- Four of these let a pallet truck's sprung drive plate slide up and down on fixed posts without tilting.
- Post: 19.85 mm diameter.
- Bushes: flanged, lined, 20 mm bore, 23 mm outside, 10 mm long inside their seat; flange 30 × 1.5 mm.
- Drive plate: 15.9 mm steel with a 30 mm hole. A spring of 34 mm inside diameter stands on its top, round the post, so nothing wider than the bush flange may show there.
- Datum: the plate's top, 359 mm above the floor. The deck is 219 mm below it, and the plate drops up to 12 mm.
- The wheel pushes with 1.9 kN at floor level, shared by four sleeves.
- Room round the post: 60 mm diameter.
- 1,200 a year.

The push acts at the floor, far below the plate, and posts can only resist it sideways. So each sleeve needs two bushes, well apart. Bushes set in the 15.9 mm plate alone would have almost no leverage.

I make the sleeve 120 mm long, which puts the bushes' centres 110 mm apart. The moment about the sleeve's middle is 1,890 N × 0.3 m = 567 N m, or 142 N m a sleeve. That is 1.3 kN on each bush, about 1.5 kN with its share of the direct push, and under 8 MPa.

It is turned from C45 bar. A 30.04 mm spigot presses into the plate and ends flush with its top, so the bush's flange rests on it inside the spring. Below, the body grows to 36 mm, and that shoulder seats against the plate's underside. The 23 mm bore runs right through, so both bush seats are cut in one chucking and stay in line. A 0.5 mm lead-in at each end starts the bushes.

The model, in CadQuery:

```python
"""Guide sleeve."""

import cadquery as cq

T16 = 15.88
LEAD_IN = 0.5
SLEEVE_L, SLEEVE_D, SLEEVE_SPIGOT = 120, 36, 30
BUSH_OD = 23

spigot, r = SLEEVE_SPIGOT / 2 + 0.02, SLEEVE_D / 2  # pressed into the drive plate
bore = BUSH_OD / 2

sleeve = (
    cq.Workplane("XZ")
    .polyline(
        [
            (r - 1, -SLEEVE_L),
            (r, 1 - SLEEVE_L),
            (r, -T16),
            (spigot, -T16),
            (spigot, -0.7),
            (spigot - 0.7, 0),
            (bore + LEAD_IN, 0),
            (bore, -LEAD_IN),
            (bore, LEAD_IN - SLEEVE_L),
            (bore + LEAD_IN, -SLEEVE_L),
        ]
    )
    .close()
    .revolve(360, (0, 0), (0, 1))
)

result = sleeve
```
